- A double gear for a toy car's drive, used at two successive places on fixed 2 mm steel pins.
- All mating teeth: module 0.5, 20 degrees. Profile shift, in modules: +0.35 on the 9-tooth pinion, -0.35 on the 36-tooth gear. Datum: this gear's end face on the motor's side.
- First place: driven 3.33:1 by a 9-tooth pinion at 9.80 mm centres. It drives a second copy of itself.
- Second place: driven 3:1 at 10.05 mm centres. It drives a 36-tooth gear at 11.55, whose teeth lie 3.0 to 6.5 mm from the datum.
- At the first place the motor's 6.15 mm boss, on the 9-tooth pinion's axis, reaches 0.1 mm past the datum.
- Length available: from -0.15 to 7.0 mm.
- Worst torque: 53 N mm out, at the second place. Up to 5,600 rpm at the first.
- Greased once, for life.
- 400,000 a year.

The ratios and centres fix 30 teeth on the wheel and 10 on the pinion. One gear for both places means one mould and no mix-ups on the line.

Acetal runs well on a steel pin with a little grease. The bore is 2.15 mm. At the second place the pinion carries 53 / 2.5 = 21 N over 3.5 mm of face. With a form factor of about 0.32 that gives 38 MPa at the tooth's foot, which acetal bears at stall.

The gear is 6.9 mm long: 2.6 for the wheel and its hub, 4.3 for the pinion. The wheel's teeth start 0.4 mm behind the end face. Without this they would rub on the motor's boss, which they overlap; now they clear it by 0.3 mm.

The web is sunk by 1.2 mm to 1.4 mm thick. That keeps the walls even, so the teeth stay round, and gives the mould's gate a place below the running face.

The model, in CadQuery:

```python
"""Drive gear: z = 0 is the datum, its end face on the motor's side, and it runs from there toward -z."""

from math import acos, cos, pi, radians, sin, tan
import cadquery as cq

WALL = 1.4
PRESSURE_ANGLE = 20
BACKLASH = 0.04
PIN_PLAY = 0.15
ROOT_DEPTH, ROOT_ROUND = 1.4, 0.25  # in modules
# teeth, module, shift, top: added to the tips, so that a wheel stays in mesh when all play is taken up
PINION = (10, 0.5, 0.35, -0.03)
DRIVE_WHEEL = (30, 0.5, -0.35, 0.1)
DRIVE_FIRST = (1.6, 4.2, 8.5)
BOSS_RELIEF = 0.4
PIN_D = 2
GEAR_HUB_D = 5.2


def tip_r(gear):
    count, module, shift, top = gear
    return module * (count / 2 + 1 + shift) + top


def root_r(gear):
    count, module, shift, _ = gear
    return module * (count / 2 - ROOT_DEPTH + shift)


def teeth(gear, z0, z1):
    """An involute spur gear with round roots and a tooth on +x."""
    count, module, shift, _ = gear
    pitch, alpha = module * count / 2, radians(PRESSURE_ANGLE)
    base, tip, root = pitch * cos(alpha), tip_r(gear), root_r(gear)
    foot = root + ROOT_ROUND * module

    def involute(a):
        return tan(a) - a

    def half(r):
        thickness = module * (pi / 2 + 2 * shift * tan(alpha)) - BACKLASH
        return thickness / (2 * pitch) + involute(alpha) - involute(acos(min(base / r, 1)))

    def at(r, a):
        return (r * cos(a), r * sin(a))

    middle = (base + tip) / 2
    profile = cq.Workplane("XY", origin=(0, 0, z0)).moveTo(*at(foot, -half(base)))
    for k in range(count):
        mid, after = 2 * pi * k / count, 2 * pi * (k + 1) / count
        profile = (
            profile.lineTo(*at(base, mid - half(base)))
            .threePointArc(at(middle, mid - half(middle)), at(tip, mid - half(tip)))
            .lineTo(*at(tip, mid + half(tip)))
            .threePointArc(at(middle, mid + half(middle)), at(base, mid + half(base)))
            .lineTo(*at(foot, mid + half(base)))
            .threePointArc(at(root, (mid + after) / 2), at(foot, after - half(base)))
        )
    return profile.close().extrude(z1 - z0)


wheel = DRIVE_WHEEL
pinion = PINION
depths = DRIVE_FIRST
relief = BOSS_RELIEF

_, width, length = (depth - depths[0] for depth in depths)

hub = cq.Workplane("XY").circle(GEAR_HUB_D / 2).extrude(-width)
core = (
    cq.Workplane("XY")
    .circle(root_r(wheel) - WALL)
    .circle(GEAR_HUB_D / 2)
    .extrude(WALL - width)
)
bore = cq.Workplane("XY").circle((PIN_D + PIN_PLAY) / 2).extrude(-length)

result = (
    teeth(wheel, -width, -relief)
    .union(teeth(pinion, -length, -width))
    .union(hub)
    .cut(core)  # cored web
    .cut(bore)
)
```
